The bus strips of a 21 V battery block face the earthed steel shell across an air gap of 3.6 mm, or about 2 mm at a screw's tip. Cover them, on each long side of the block, without trapping gas from a venting cell.

Datum: the middle of the cell holder's outer face; y along the row, z up, in mm. The face is 204 x 22, with its corners rounded by 9. A channel 13 high runs along its middle. In it lie the strips, 8 high and centred, their outer surface 0.55 below the face. From each strip a tab rises in the same plane, through a notch in the holder's upper edge, and bends inward at z 12.7. One tab is 12 wide, at y -80.8 (80.8 on the block's other side); two are 5 wide, at y ±40.4. Behind them are ten cells at 20.2 pitch, the first and last at y ±90.9. Six of them vent on one side of the block and the other four on the other, each through about 36 mm², half above the strip and half below. The material has to be flame-rated V-0. Two sides a module and 20,000 modules a year make 40,000 pieces.

Only functional insulation is needed at 21 V, so a film is enough: polycarbonate V0, 0.25 mm thick and self-adhesive. It sticks to the holder's face above and below the channel and hangs clear of the strips. At 199 x 20.4 mm it covers the channel's full height. That alone does not cover the tabs: its upper edge is at z 10.2, which would leave the top 2.5 mm of each bare to the shell. So the film has a flap over each tab, up to z 13 and 1 mm wider than the tab on either side. Seen from outside, the 12 mm tab is at the left end on both sides of the block, so one film fits both.

Each cell gets two slots, 10 x 3 mm, centred 5.5 mm above and below the row's middle. They start level with the strip's edges, so seen square on they show gas space and not the strips' 8 mm bodies. Within the channel each slot is open over 10 x 2.5 mm, so a pair gives about 49 mm² against the cell's 36. The 12 mm tab would still show, by 0.9 mm in each of the two upper slots beside it. Those two are 1.5 mm shorter on the tab's side and end 0.6 mm clear of it, which leaves their pairs about 45 mm².

The outline and all twenty slots come from one steel-rule die. The narrowest web, from slot to edge, is 3.2 mm, and corners are rounded by 1 mm.

CAD program (CadQuery, mm):

```python
"""Side liner. Covers the strips and their tabs; its slots let vent gas out into the air way along the shell.

Drawn flat from the middle of the holder's face: x runs along the row, y up and z outward."""

import cadquery as cq

FILM = 0.25
CELL_PITCH = 20.2
CELLS = 10
CELL_Y = [CELL_PITCH * (i - (CELLS - 1) / 2) for i in range(CELLS)]
BUS_W = 8
SIDE_LINER = (199, 20.4, FILM)
DIE_CUT_R = 1
TABS = [(-4 * CELL_PITCH, 12), (-2 * CELL_PITCH, 5), (2 * CELL_PITCH, 5)]  # middle and width
FLAP_TOP, FLAP_SIDE = 13, 1  # a flap covers each tab, and is wider on either side
SLOT_Z, SLOT_CUT = (BUS_W + 3) / 2, 1.5  # the two upper slots beside the wide tab stop short of it
GAS_SLOT, GAS_SLOTS = (10, 3), [(y, -SLOT_Z) for y in CELL_Y] + [(y, SLOT_Z) for y in CELL_Y[2:]]
SHORT_SLOT = (GAS_SLOT[0] - SLOT_CUT, GAS_SLOT[1])
SHORT_SLOTS = [(CELL_Y[0] - SLOT_CUT / 2, SLOT_Z), (CELL_Y[1] + SLOT_CUT / 2, SLOT_Z)]

flaps = cq.Workplane("XY")
for x, width in TABS:
    flaps = flaps.moveTo(x, FLAP_TOP / 2).rect(width + 2 * FLAP_SIDE, FLAP_TOP)

result = (
    cq.Workplane("XY")
    .box(*SIDE_LINER, centered=(True, True, False))
    .union(flaps.extrude(FILM))
    .faces(">Z")
    .workplane(origin=(0, 0, FILM))
    .pushPoints(GAS_SLOTS)
    .rect(*GAS_SLOT)
    .pushPoints(SHORT_SLOTS)
    .rect(*SHORT_SLOT)
    .cutThruAll()
    .edges("|Z")
    .fillet(DIE_CUT_R)
)
```
